On top of a ceiling robot a round plate carries its cable sockets. A drum-shaped shroud stands round it, with an inward flange that is screwed down on the plate. Dust and a damp cloth's water must not get in between the two.

All sizes are from the plate's centre:
- Plate: radius 156. The drum's inside is at 158.
- Flange: reaches in to radius 135. The sockets' collars reach out to 126.
- Six M4 screws on radius 146, the first at 30°, pull the flange down.
- Three screw heads, 9.5 mm across and 2.75 high, stand on the plate on radius 146, the first at 0°; the flange has openings for them.
- The drum lands on the robot's deck and stops the flange 1.6 mm above the plate.
- 5 to 40 °C, opened now and then for service; 100 a year.

Since the drum fixes the gap at 1.6 mm, the seal's thickness alone decides how far it is squeezed once the drum has landed. A 2 mm sheet then gives 0.4 mm, or 20%, and tightening the screws further adds nothing.

In solid rubber even that is too much: the drum wouldn't land all round. At 60 Shore A, 20% takes at least 0.8 MPa. Over the ring's 18,800 mm² that is 15 kN, or 2.5 kN a screw, and several times as much in practice, because so wide and thin a band can hardly spread. The flange is only 2 mm aluminium sheet and would bow up between screws 146 mm apart. The ring is therefore cut from soft closed-cell EPDM sponge, and from 3 mm sheet rather than 2 mm: such thin sponge varies by about 0.4 mm, which could use up a 2 mm sheet's whole squeeze. A 3 mm sheet is squeezed by 1.4 mm, or 47%, and a thin one still by 1 mm. At about 0.12 MPa that asks 2.3 kN in all, or 380 N a screw, and bends the flange by only about 0.1 mm.

EPDM stands water and cleaners. Held at about half its thickness, the sponge slowly takes a set, but the drum brings it back to the same 1.6 mm after each opening, so the spring that is left still seals. A ring that stays nearly that flat when the shroud is off is replaced. At 100 a year a cutting die isn't worth having, so the ring is laser cut.

It fills the whole overlap of plate and flange, from radius 135 to 156. That is a 21 mm band, wide enough to seal round the screws as well as between them. Six 4.5 mm holes pass the M4 screws. Three of 11 mm go round the screw heads on the plate, which are taller than the gap and would otherwise hold the rubber off the plate.

CAD program (build123d, mm):

```python
"""Shroud gasket."""

import math
from build123d import *

CLEAR = {3: 3.4, 4: 4.5, 5: 5.5, 6: 6.6, 16: 17.5}
PLATE_POST_R = 146
PLATE_R = 156
SHROUD_OPENING = 135
SHROUD_SCREW = 4
GASKET_T = 3  # soft closed-cell EPDM sponge, squeezed to 1.6 once the drum has landed


def circle_points(diameter, count, start=0.0):
    """The places of a bolt circle."""
    turns = [math.radians(start + 360 * k / count) for k in range(count)]
    return [(diameter / 2 * math.cos(t), diameter / 2 * math.sin(t)) for t in turns]


SHROUD_HOLES = circle_points(2 * PLATE_POST_R, 6, 30)
PLATE_POSTS = circle_points(2 * PLATE_POST_R, 3)
radius = PLATE_R
thickness = GASKET_T

with BuildPart() as part:
    with BuildSketch():
        Circle(radius)
        Circle(SHROUD_OPENING, mode=Mode.SUBTRACT)
        with Locations(*SHROUD_HOLES):
            Circle(CLEAR[SHROUD_SCREW] / 2, mode=Mode.SUBTRACT)
        with Locations(*PLATE_POSTS):
            Circle(5.5, mode=Mode.SUBTRACT)  # round the heads of the plate's screws
    extrude(amount=thickness)

result = part.part
```
